- Job: holds the rear end of one half of a wearable's waist belt to a loop-faced lumbar panel, at the wearer's size.
- Heights are from the belt's lower edge, widths from the spine, both at the middle size.
- Belt half: 118 high; its end is 32 from the spine. Edge bindings 1 thick cover its lowest and highest 10.
- Its outer face is flat to 50 from the spine, then turns 18° forward in an arc of 43 radius, which ends 63 from the spine.
- Lumbar panel: loop face from 11 to 118 high, reaching 124 from the spine.
- Adjustment: the half moves 30 toward the spine or 40 away from it. The other half does the same.
- Load: up to 150 N along the belt, in shear.
- Hook and loop of this grade holds about 0.075 N/mm².
- Worn against clothing, with sweat.
- 40 a year.

The worst case is the largest waist, when about 38 mm of the tape has slid out past the panel. 150 N at 0.075 N/mm² needs 20 cm² of hooks still on the loops.

I use nearly all the room there is. The tape runs from 34 to 122 mm from the spine and from 12 to 107 mm high, so it lies flat between the bindings. That is 87 cm² in full contact. At the largest size about 50 cm² is left, which holds some 380 N, or 2.5 times the load. At the smallest size its inner edge is still 4 mm from the spine, so the two halves' tapes don't meet.

It is 1 mm hook tape, laser-cut flat as a plain rectangle with 2 mm corners, which have no point to lift. It bends round the belt's 18° turn by itself. The outline is symmetrical about its mid-height, so one piece, turned upside down, serves both halves.

The part in build123d (millimetres):

```python
"""Size hook tape. On the rear end of each half: 87 cm2 of hooks; at the largest size 50 cm2 still hold 380 N.
Built for the left half, with x from the spine. The constants put the belt's lower edge at z = 590; the finished tape has z = 0 at its mid-height, 59.5 above that edge."""

import math
from build123d import *

LEFT, RIGHT = 1, -1  # the wearer's sides, as the sign of x
YAW, WING = 28, 18  # slant of the belt's flats beside its front and beside its back
FRONT_X, FRONT_Y, FRONT_RUN = 52, -118, 120
BACK_X, BACK_Y, BACK_RUN = 56, 112, 109
SIDE_CORNER = (173, 5)
BELT_RADII = (100, 70, 120, 60, 40)
BELT_T, BELT_TOP, BELT_LOW = 3, 708, 590
BELT_ENDS = {LEFT: -20, RIGHT: -42}  # x of the halves' front ends
SIZE_IN = 30
BELT_TAIL = SIZE_IN + 2  # x of the rear ends
SIZE_HOOKS = (BELT_TAIL + 2, 122), (602, 697)  # x and z from, to
TAPE_T = 1


def sin(degrees):
    return math.sin(math.radians(degrees))


def cos(degrees):
    return math.cos(math.radians(degrees))


def ply(faces, thickness, inside=(0, 0)):
    """Cloth laid on faces that curve round an upright line; a negative thickness lies on their hollow side."""
    skin = Shell(faces.faces())
    face = skin.faces()[0]
    spot = face.position_at(0.5, 0.5)
    outward = face.normal_at(spot).dot(spot - Vector(*inside, spot.Z)) > 0
    return Solid.thicken(skin, thickness if outward else -thickness)


def seen_from_front(sketch):
    """All that lies ahead of the body's middle, within an outline in x and z."""
    return Solid.extrude(Plane.XZ * sketch.face(), (0, -200, 0))


BELT_CORNERS = [(FRONT_X, FRONT_Y), (FRONT_X + FRONT_RUN * cos(YAW), FRONT_Y + FRONT_RUN * sin(YAW)), SIDE_CORNER, (BACK_X + BACK_RUN * cos(WING), BACK_Y - BACK_RUN * sin(WING)), (BACK_X, BACK_Y)]


def belt_line(layer=0, ends=(BELT_ENDS[LEFT] - 2, BELT_ENDS[LEFT] - 4)):
    """The belt in plan, from its left end round the back to its right end."""
    corners = [Vector(p) for p in [(ends[0], FRONT_Y), *BELT_CORNERS, *[(-x, y) for x, y in BELT_CORNERS[::-1]], (ends[1], FRONT_Y)]]
    normals = [(b - a).normalized().cross(Vector(0, 0, 1)) for a, b in zip(corners, corners[1:])]
    moved = [p + (m + n) * (layer / (1 + m.dot(n))) for p, m, n in zip(corners, normals[:1] + normals, normals + normals[-1:])]
    with BuildLine() as line:
        FilletPolyline(*moved, radius=[r + layer for r in BELT_RADII + BELT_RADII[::-1]])
    return line.wire()


def belt_face(layer, low, high):
    return Shell.extrude(belt_line(layer).translate((0, 0, low)), (0, 0, high - low))


def behind_outline(corners, radius=2):
    with BuildSketch() as outline:
        Polygon(*corners, align=None)
        fillet(outline.vertices(), radius)
    return seen_from_front(outline)


(x0, x1), (z0, z1) = SIZE_HOOKS
cloth = ply(belt_face(BELT_T, BELT_LOW, BELT_TOP) & behind_outline([(x0, z0), (x1, z0), (x1, z1), (x0, z1)]).mirror(Plane.XZ), TAPE_T)
with BuildPart() as tape:
    add(cloth.translate((0, 0, -(z0 + z1) / 2)))

result = tape.part
```
